The touchscreen sits behind a 1.9 mm steel door. Around it we want a bold coloured frame on the outside of the door.

Datum: the centre of the picture, which is 476 x 268 mm. The door's opening is 480 x 270 mm about the same point. Fixings come from inside the door, through four 4.5 mm holes on a 440 x 317 mm rectangle whose centre is 0.5 mm above the datum. No fixing may show at the front.

Neighbours leave 180 mm above the datum, 230 mm below, 285 mm to the right and 300 mm to the left. People lean on the frame with a hand, say 100 N. Indoor use, wiped daily, 300 a year.

With nothing showing in front, the frame has to hold its own threads. That sets the thickness: 15 mm acrylic takes M4 threads 9.5 mm deep from behind, and with the drill's point there are still about 3 mm of unbroken face. Acrylic comes coloured through, so routed edges need no paint, and no mould is needed.

- The opening is 480 x 270 mm, in line with the steel, so the picture stays clear by 2 mm at the sides and 1 mm above and below.
- The outside is 548 x 335 mm. That gives a border of 32 to 34 mm and leaves 9 mm of acrylic outside the upper and lower screw centres.
- The outer corners have a 30 mm radius, the inner ones 3 mm for the cutter.

The frame lies flat on the door, so a leaning hand presses it on the steel and hardly loads the screws.

The part in FreeCAD (millimetres):

```python
"""Bezel, drawn as the customer sees it: x to the right, y up, z toward the customer from the door's face. The picture's centre, the datum, is at x 319, y 1422."""

import math
import FreeCAD as App
import Part
from FreeCAD import Vector

PITCH = {2.5: 0.45, 3: 0.5, 4: 0.7, 5: 0.8, 6: 1, 8: 1.25}
POINT = 0.3  # height of a drill's point, in diameters
FRAME_T = 15
DISPLAY, BEZEL, BEZEL_R = (79, 1287, 559, 1557), (45, 1255, 593, 1590), 30
FRAME_THREAD = 9.5


def panel(x0, y0, x1, y1, r):
    k = r * (1 - math.sqrt(0.5))
    edges = [
        Part.LineSegment(Vector(x0 + r, y0, 0), Vector(x1 - r, y0, 0)),
        Part.Arc(Vector(x1 - r, y0, 0), Vector(x1 - k, y0 + k, 0), Vector(x1, y0 + r, 0)),
        Part.LineSegment(Vector(x1, y0 + r, 0), Vector(x1, y1 - r, 0)),
        Part.Arc(Vector(x1, y1 - r, 0), Vector(x1 - k, y1 - k, 0), Vector(x1 - r, y1, 0)),
        Part.LineSegment(Vector(x1 - r, y1, 0), Vector(x0 + r, y1, 0)),
        Part.Arc(Vector(x0 + r, y1, 0), Vector(x0 + k, y1 - k, 0), Vector(x0, y1 - r, 0)),
        Part.LineSegment(Vector(x0, y1 - r, 0), Vector(x0, y0 + r, 0)),
        Part.Arc(Vector(x0, y0 + r, 0), Vector(x0 + k, y0 + k, 0), Vector(x0 + r, y0, 0)),
    ]
    return Part.Face(Part.Wire([e.toShape() for e in edges]))


def grid(w, h, x=0, y=0):
    return [(x + i * w / 2, y + k * h / 2) for i in (-1, 1) for k in (-1, 1)]


def middle(box):
    return (box[0] + box[2]) / 2, (box[1] + box[3]) / 2


def tapped(points, d, depth):
    """Blind tapped holes, with the tap drill's run-out and point."""
    core, floor = (d - PITCH[d]) / 2, depth + 2 * PITCH[d]
    thread = Part.makeCylinder(d / 2, depth)
    drill = Part.makeCylinder(core, floor)
    tip = Part.makeCone(core, 0, 2 * core * POINT, Vector(0, 0, floor))
    hole = thread.fuse([drill, tip]).removeSplitter()
    return [hole.translated(Vector(x, y, 0)) for x, y in points]


BEZEL_FIX = grid(440, 317, *middle(BEZEL))
face = panel(*BEZEL, BEZEL_R)
thickness = FRAME_T
fixings = BEZEL_FIX
depth = FRAME_THREAD
opening = panel(*DISPLAY, 3)

piece = face.extrude(Vector(0, 0, thickness))
piece = piece.cut(opening.extrude(Vector(0, 0, thickness)))
piece = piece.cut(tapped(fixings, 4, depth))

result = piece
Part.show(result)
```
